A cable loom, 20 mm thick, runs up the outside of a welding robot's lower arm between two clamp blocks. Between them it is open to spatter and knocks. This part shields it.

- The clamp blocks are 251 mm apart, centre to centre. Each is 16 mm long, 64 mm wide and 48 mm high.
- Each block has two through holes for M5 screws, 50 mm apart across the loom, with threads in the arm below.
- The loom's top lies 14 mm below the tops of the blocks.
- A knock of 200 N halfway between the blocks must not bend the part for good or press it onto the loom.
- It must come off with hand tools when a cable is changed.
- 200 a year.

A flat plate across the two blocks is enough, because the blocks already stand 14 mm above the loom. It is laser-cut from 3 mm S235, deburred by hand and painted, with no bends.

The four 5.5 mm holes repeat the blocks' 251 × 50 mm pattern, so the screws that close the clamps also hold the guard. At 265 × 64 mm it matches the blocks' width and stops 1 mm inside their ends. Corners are rounded to 4 mm.

A 200 N knock at mid-span gives 200 × 251 / 4 = 12.6 N m. Over a section of 96 mm³ that is 131 MPa, and about 135 MPa beside the four 6 mm holes near the middle, well below yield at 235 MPa. The plate gives way by about 2 mm, so it never touches the loom.

The model, in OpenSCAD:

```openscad
// Loom guard.

$fn = 96;

CLEAR = 5.5;  // M5
// its cut edges are brushed or filed by hand before the paint, and drawn square
CLAMP_PITCH = 50;
CLAMP_L = 16;
ARM_CLAMPS = [[246, -12], [497, -12]];
GUARD_L = ARM_CLAMPS[1][0] - ARM_CLAMPS[0][0];
GUARD_T = 3;
eps = 0.01;

// The four corners of a bolt pattern.
module grid(du, dv) {
    for (i = [-1, 1], j = [-1, 1])
        translate([i * du / 2, j * dv / 2, 0])
            children();
}

module slab(du, dv, t, r) {
    linear_extrude(t)
        offset(r)
            square([du - 2 * r, dv - 2 * r], center = true);
}

module bore(d, t) {
    translate([0, 0, -eps])
        cylinder(d = d, h = t + 2 * eps);
}

module loom_guard() {
    difference() {
        slab(GUARD_L + CLAMP_L - 2, CLAMP_PITCH + 14, GUARD_T, 4);
        grid(GUARD_L, CLAMP_PITCH) bore(CLEAR, GUARD_T);
        grid(40, 36) bore(6, GUARD_T);
    }
}

loom_guard();
```
